This is the vessel of a 50 mL laboratory media bottle. Heights are from the base.

- Room for 50 mL plus 15 mL of air; contents visible and untainted for months; marks at 20, 30 and 40 mL.
- Stands in a 52 mm pocket and on a 10 degree slope; at most 105 g.
- Flat rim at 86.5 mm. Stems of 16 mm pass the mouth.
- Screw cap: GL 32 neck thread (major 31.3 to 32.0, minor 28.6 to 29.3, pitch 4 mm), engaged from 70.5 to 81 mm. Its 25 degree sealing cone bears on the mouth's inner edge at 18.2 mm diameter, height 85.9 mm.
- Snap-on pouring ring: bore 26.5 mm, foot at 83.2 mm, flange on the rim from 23 mm diameter outward. Five lugs at 25.2 mm diameter hook under the rim at 83.8 mm, with catches 35 degrees from the axis.
- Steam at 121 °C, 100 K shocks.
- A clear safety film is fused on later, below the thread.
- 20,000 a year.

Visible contents, long storage and 100 K shocks point to borosilicate glass 3.3, whose low expansion keeps thermal stress down. Blowing in a mould forms thread, rim and body together, and 20,000 a year carries the moulds.

A 46 mm body with 3 mm walls leaves a 40 mm bore, so 10 mL is 8 mm of height and the marks sit at 19.5, 27.5 and 35.5 mm. They are enamel, 0.05 mm proud, on the straight wall. Large radii at heel and shoulder help the glass flow and carry the film round. The base is pushed up 0.8 mm to stand on a ring.

The mouth is 18 mm with an R1 inner edge, smooth for the cone to seal on. The rim bead is 26 mm across, 0.4 mm a side beyond the lugs. Its top tapers to lead them on, and its underside slopes at 35 degrees to match their catches. The groove below is rounded at R1, leaving 3.4 mm of glass.

The part in FreeCAD (millimetres):

```python
"""Bottle."""

import math

import FreeCAD as App
import Part
from FreeCAD import Vector

HEIGHT = 91
THREAD_D = 32  # the neck is 31.7 and the cap 32.3, and their play vents a loose cap; the neck is drawn plain at the nominal size
THREAD_ROOT_D = 29.3  # also the collar under the cap
THREAD_Z, THREAD_TOP_Z = 69.5, 81  # on the neck; it runs on below the start of the cap's thread
THREAD_RAMP = 1.5
BODY_D = 46
WALL = 3
HEEL_D, HEEL_Z, HEEL_R, HEEL_BLEND_R = 41.5, 7, 3.5, 20
STAND_D = 32
PUSH_UP, PUSH_UP_D = 0.8, 26
FLOOR_R = 4  # inside the heel
SHOULDER_Z, SHOULDER_ANGLE, SHOULDER_R = 50.5, 45, 8
NECK_D, NECK_R = 27, 5
COLLAR_Z, COLLAR_RAMP, COLLAR_R = 65.5, 1.2, 1.2
MOUTH_D, MOUTH_R = 18, 1  # the cap's lip seals on the round inner edge
RIM_D, RIM_H, RIM_R = 26, 2.4, 0.8  # bead that keeps the pouring ring
RIM_TAPER, RIM_TAPER_H, RIM_TOP_R = 0.5, 1.9, 0.6  # leads the ring's lugs over the bead
CATCH_ANGLE = 35  # under the bead, from the axis: it draws the ring down, and lets it be prised off
GROOVE_V, GROOVE_R = 1.2, 1  # depth to the corner, which is rounded out
TICK_Z, TICK_STEP, TICKS = 19.5, 8, 3
TICK_L, TICK_W = 7.5, 0.8
ENAMEL = 0.05  # the lines are printed and fired on the unbroken wall
ROOF = 3
HEADROOM = 1.5  # over the rim: on the widest mouth the roof still clears the pouring ring
RIM_Z = HEIGHT - ROOF - HEADROOM
SHOULDER_SLOPE = math.tan(math.radians(SHOULDER_ANGLE))
CATCH_SLOPE = math.tan(math.radians(CATCH_ANGLE))
ROOM_D = BODY_D - 2 * WALL
ROOM_Z = SHOULDER_Z - WALL * math.tan(math.radians(SHOULDER_ANGLE / 2))
CATCH_Z = RIM_Z - RIM_H
BOTTLE_OUTSIDE = [
    (0, PUSH_UP),
    (PUSH_UP_D / 2, PUSH_UP, WALL),
    (STAND_D / 2, 0, WALL),
    (HEEL_D / 2, 0, HEEL_R),
    (BODY_D / 2, HEEL_Z, HEEL_BLEND_R),
    (BODY_D / 2, SHOULDER_Z, SHOULDER_R),
    (NECK_D / 2, SHOULDER_Z + (BODY_D - NECK_D) / 2 / SHOULDER_SLOPE, NECK_R),
    (NECK_D / 2, COLLAR_Z - COLLAR_RAMP, COLLAR_R),
    (THREAD_ROOT_D / 2, COLLAR_Z, COLLAR_R),
    (THREAD_ROOT_D / 2, THREAD_Z - THREAD_RAMP, COLLAR_R),
    (THREAD_D / 2, THREAD_Z),
    (THREAD_D / 2, THREAD_TOP_Z),
    (RIM_D / 2 - GROOVE_V, CATCH_Z - GROOVE_V / CATCH_SLOPE, GROOVE_R),
    (RIM_D / 2, CATCH_Z, RIM_R),
    (RIM_D / 2, RIM_Z - RIM_TAPER_H, RIM_R),
    (RIM_D / 2 - RIM_TAPER, RIM_Z, RIM_TOP_R),
]
BOTTLE_INSIDE = [
    (0, WALL + PUSH_UP),
    (PUSH_UP_D / 4, WALL + PUSH_UP, HEEL_BLEND_R),
    (ROOM_D / 2, WALL, FLOOR_R),
    (ROOM_D / 2, ROOM_Z, SHOULDER_R - WALL),
    (MOUTH_D / 2, ROOM_Z + (ROOM_D - MOUTH_D) / 2 / SHOULDER_SLOPE, NECK_R + WALL),
    (MOUTH_D / 2, RIM_Z, MOUTH_R),
]
SCALE = [(TICK_Z - TICK_W / 2, (TICKS - 1) * TICK_STEP + TICK_W, TICK_W),
         *[(TICK_Z + k * TICK_STEP - TICK_W / 2, TICK_W, TICK_L) for k in range(TICKS)]]


def half_section(corners):
    """A closed outline on the XZ plane, rounded at the corners that give a radius."""
    points = [Vector(corner[0], 0, corner[1]) for corner in corners]
    bends = []  # a sharp corner's point, or the start, middle and end of its arc
    for k, corner in enumerate(corners):
        point = points[k]
        if len(corner) == 2:
            bends.append([point])
            continue
        radius = corner[2]
        back = (points[k - 1] - point).normalize()
        ahead = (points[(k + 1) % len(points)] - point).normalize()
        half_angle = back.getAngle(ahead) / 2
        reach = radius / math.tan(half_angle)
        inward = (back + ahead).normalize()
        middle = point + inward * (radius / math.sin(half_angle) - radius)
        bends.append([point + back * reach, middle, point + ahead * reach])
    edges = []
    for k, bend in enumerate(bends):
        edges.append(Part.LineSegment(bends[k - 1][-1], bend[0]).toShape())
        if len(bend) == 3:
            edges.append(Part.Arc(*bend).toShape())
    return Part.Face(Part.Wire(edges))


origin, axis = Vector(0, 0, 0), Vector(0, 0, 1)
bottle = half_section(BOTTLE_OUTSIDE + BOTTLE_INSIDE[::-1]).revolve(origin, axis, 360)

# Scale, from the front of the wall to the right
lines = []
for z, height, length in SCALE:
    outline = Part.makePolygon([
        Vector(0, -BODY_D / 2 - ENAMEL, z),
        Vector(0, -BODY_D / 2, z),
        Vector(0, -BODY_D / 2, z + height),
        Vector(0, -BODY_D / 2 - ENAMEL, z + height),
        Vector(0, -BODY_D / 2 - ENAMEL, z),
    ])
    lines.append(Part.Face(outline).revolve(origin, axis, math.degrees(length / (BODY_D / 2))))

result = bottle.multiFuse(lines).removeSplitter()
Part.show(result)
```
